The outer end of each load wheel's bore needs closing, to keep grease in and metal dust out of the bearings. The bore is 89.95 in diameter with a 1 mm chamfer, in a steel wheel. Measured inward from the wheel's outer face, the axle's end comes to 11, a 65 mm shaft nut to 15, and the bearing's outer ring lies 30 deep. Outside, keep within 10 of the wheel's face, because the wheel swings under the truck.

The cap turns with the wheel and carries no load. Fitters take it off to reset the bearings, with a screwdriver or small lever, and want to put the same one back. We use 80 a year.

A cap that presses in needs no screws and no thread in the wheel. Its skirt is 90.02 across, 0.07 over the bore, and only 2 thick, so it springs in rather than jamming. It is 9 long, and the last millimetre tapers to start it in the bore. The inside is flat at the wheel's face, which leaves 11 to the axle's end.

The closing disc is 4 thick and 98 across. Behind its rim a step 2 wide and 2 deep stays open against the wheel's face, so a lever gets under it anywhere round the edge and the cap survives being taken off.

Everything is round and 80 a year doesn't pay for a press tool, so it is turned from S235 bar and zinc plated against rust.

The part in FreeCAD (millimetres):

```python
"""Hub cap."""

import FreeCAD as App
import Part
from FreeCAD import Vector

HUB_CAP_L, HUB_CAP_R = 9, 43
HUB_CAP = [(0, -4), (48.5, -4), (49, -3.5), (49, -2), (47, -2), (47, 0), (45.01, 0), (45.01, HUB_CAP_L - 1), (44.3, HUB_CAP_L), (HUB_CAP_R, HUB_CAP_L), (HUB_CAP_R, 0), (0, 0)]


def turned(profile):
    """Revolves (radius, height) points about the Z axis."""
    points = [Vector(r, 0, z) for r, z in profile]
    face = Part.Face(Part.makePolygon(points + points[:1]))
    return face.revolve(Vector(0, 0, 0), Vector(0, 0, 1), 360)


result = turned(HUB_CAP)
Part.show(result)
```
